Two contactors and their interlock are built on this part, then bolted into a cabinet as one unit. Datum: its middle, y up; contactors centred at x ±80.
- Mounting plate: M6 nuts at x -150, 0, 150 and y ±97; a 260 × 130 air window behind the middle.
- Each contactor, from its centre: housing, M5 at (±62, ±71); coil, M4 at (±18, ±38), seated 14 mm off the face; core, M4 at (±48.5, ±22), seated 8 off; circuit board, M3 at (-28, 52), (58, 38), (12, 71), seated 8 off.
- Interlock: two M4 screws from behind at (0, ±25).
- Switch brackets: M4 at (169, -9.7) and (169, 44.3), and at the same points turned by 180°.
- Each closed core pulls forward with 270 N.
- Must be earthed through the mounting plate.
- 500 a year.

Screws come from behind and air must reach the magnets, so the face has to stand off the plate. A top-hat section does that with four folds: a crown 166 mm wide and 14 mm high, with 24 mm feet under the M6 bolts. Behind the crown, 12 mm stays free for screw heads and air.

The sheet is 2 mm. Taken as a 160 mm wide strip resting on the crown's two folds, it bends with 270 × 166 / 4 / (160 × 2² / 6) = 105 MPa. The contactor's housing stiffens it further.

All the part's own threads are pressed-in nuts and standoffs, because nobody can hold a nut behind the crown once it is bolted down. The standoffs also set the 8 and 14 mm seats. Galvanised steel, cut by laser and folded, needs no paint, so the feet earth it on the plate. It is 352 mm long, just past the outer bracket screws. That leaves 7 mm from the centres of their pressed-in M4 nuts to the sheet's ends, and such a nut needs 6.9. A length of 350 mm would leave 6, 0.9 short: the edge would bulge and the nut hold less.

The part in CadQuery (millimetres):

```python
"""Switch chassis. Carries both contactors and their interlocks."""

import cadquery as cq

BAY = 160
CHASSIS_T, CHASSIS_L, CHASSIS_HAT = 2, 352, (166, 14, 24)
CHASSIS_BOLTS = [(k * 150, s * 97) for k in (-1, 0, 1) for s in (-1, 1)]
STRAP_X = 48.5
STRAP_PITCH = 44
STRAP_SCREWS = [(i * STRAP_X, j * STRAP_PITCH / 2) for i in (-1, 1) for j in (-1, 1)]
BOBBIN_SCREWS = [(i * 18, j * 38) for i in (-1, 1) for j in (-1, 1)]
DRIVER_SCREWS = [(-28, 52), (58, 38), (12, 71)]
LUG_SCREWS = [(i * 62, j * 71) for i in (-1, 1) for j in (-1, 1)]
SIDE_PIN_Y = 15
TRESTLE_PITCH = 50
MICRO_PLUNGER = 6.3
MICRO_X = 77
MICRO_Y = SIDE_PIN_Y + MICRO_PLUNGER
AUX_SCREWS = [(12, -31), (12, 23)]
HOUSING_FIXINGS = [(bay + x, y) for bay in (-BAY / 2, BAY / 2) for x, y in LUG_SCREWS]
BOBBIN_FIXINGS = [(bay + x, y) for bay in (-BAY / 2, BAY / 2) for x, y in BOBBIN_SCREWS]
STRAP_FIXINGS = [(bay + x, y) for bay in (-BAY / 2, BAY / 2) for x, y in STRAP_SCREWS]
DRIVER_FIXINGS = [(bay + x, y) for bay in (-BAY / 2, BAY / 2) for x, y in DRIVER_SCREWS]
TRESTLE_FIXINGS = [(0, s * TRESTLE_PITCH / 2) for s in (-1, 1)]
AUX_FIXINGS = [(s * (BAY / 2 + MICRO_X + x), s * (MICRO_Y + y)) for s in (-1, 1) for x, y in AUX_SCREWS]
CLEAR = {3: 3.4, 4: 4.5, 5: 5.5, 6: 6.6, 8: 9}
CLINCH = {4: (5.4, 7.9, 2), 5: (6.4, 8.7, 2), 6: (8.7, 11, 4)}  # hole, body, height
STANDOFF = {3: 4.2, 4: 7.1}


def hat(crown, height, foot, t):
    """Top-hat section that stands on its feet."""
    side = crown / 2
    half = [(side - t, height - t), (side - t, 0), (side + foot, 0), (side + foot, t), (side, t), (side, height)]
    return cq.Workplane("YZ").polyline(half + [(-u, v) for u, v in half[::-1]]).close()


pattern = {CLINCH[5][0]: HOUSING_FIXINGS, STANDOFF[4]: BOBBIN_FIXINGS + STRAP_FIXINGS, STANDOFF[3]: DRIVER_FIXINGS,
           CLINCH[4][0]: AUX_FIXINGS, CLEAR[4]: TRESTLE_FIXINGS, CLEAR[6] + 0.4: CHASSIS_BOLTS}

crown, height, foot = CHASSIS_HAT
chassis = hat(crown, height, foot, CHASSIS_T).extrude(CHASSIS_L / 2, both=True)

# each bend has an inside radius of the sheet's thickness
chassis = (
    chassis.edges("|X")
    .filter(lambda e: abs(e.Center().y) < crown / 2 + 1 and 1 < e.Center().z < height - 1)
    .fillet(CHASSIS_T)
)
chassis = (
    chassis.edges("|X and (<Z or >Z)")
    .filter(lambda e: abs(e.Center().y) < crown / 2 + 1)
    .fillet(2 * CHASSIS_T)
)

for d, spots in pattern.items():
    chassis = chassis.cut(cq.Workplane("XY").pushPoints(spots).circle(d / 2).extrude(height))

result = chassis
```
